A lock nut holds the two bearings of each front wheel on their axle, and something has to pass its force to the inner ring. That is this part; a sweeper has two, so 120 a year.

The axle is 25 mm across under the bearings. Its seat ends 0.5 mm short of the outer bearing's face, then it steps down to an M16 thread 28.5 mm long. The M16 lock nut is 24 mm across flats and 19.6 mm high, and must be fully engaged. The bearing's inner ring has a 25 mm bore and a face out to 36 mm; the outer ring and the hub, bored to 44 mm here, turn round it. The wheel pushes sideways with up to 1.3 kN, on top of the nut's preload. Some damp gets in.

The nut is 24 mm across flats and the ring's bore is 25 mm, so without a washer only the nut's corners would touch the ring. The washer has to bridge that step without dishing.

I make it 6 mm thick and 32 mm across, with a 16.5 mm hole for the thread. At 32 mm it bears on the inner ring from 25 mm outward, and stays 2 mm inside the ring's edge all round, so it can't rub on the outer ring. The axle's seat ends below the bearing's face, so the washer clamps the ring and not the axle's shoulder.

Length works out too: 0.5 + 6 + 19.6 = 26.1 mm of the 28.5 mm thread, which leaves the nut fully engaged.

It is a flat ring in mild steel, cut by laser from plate and zinc plated against damp. Nothing about it needs turning.

The part in CadQuery (millimetres):

```python
"""Hub washer."""

import cadquery as cq

HUB_WASHER = (32, 6)
CLEAR = {3: 3.4, 4: 4.5, 5: 5.5, 6: 6.6, 8: 9, 10: 11, 12: 13.5, 16: 16.5, 20: 21}

diameter, thickness = HUB_WASHER

result = cq.Workplane("XY").circle(diameter / 2).circle(CLEAR[16] / 2).extrude(thickness)
```
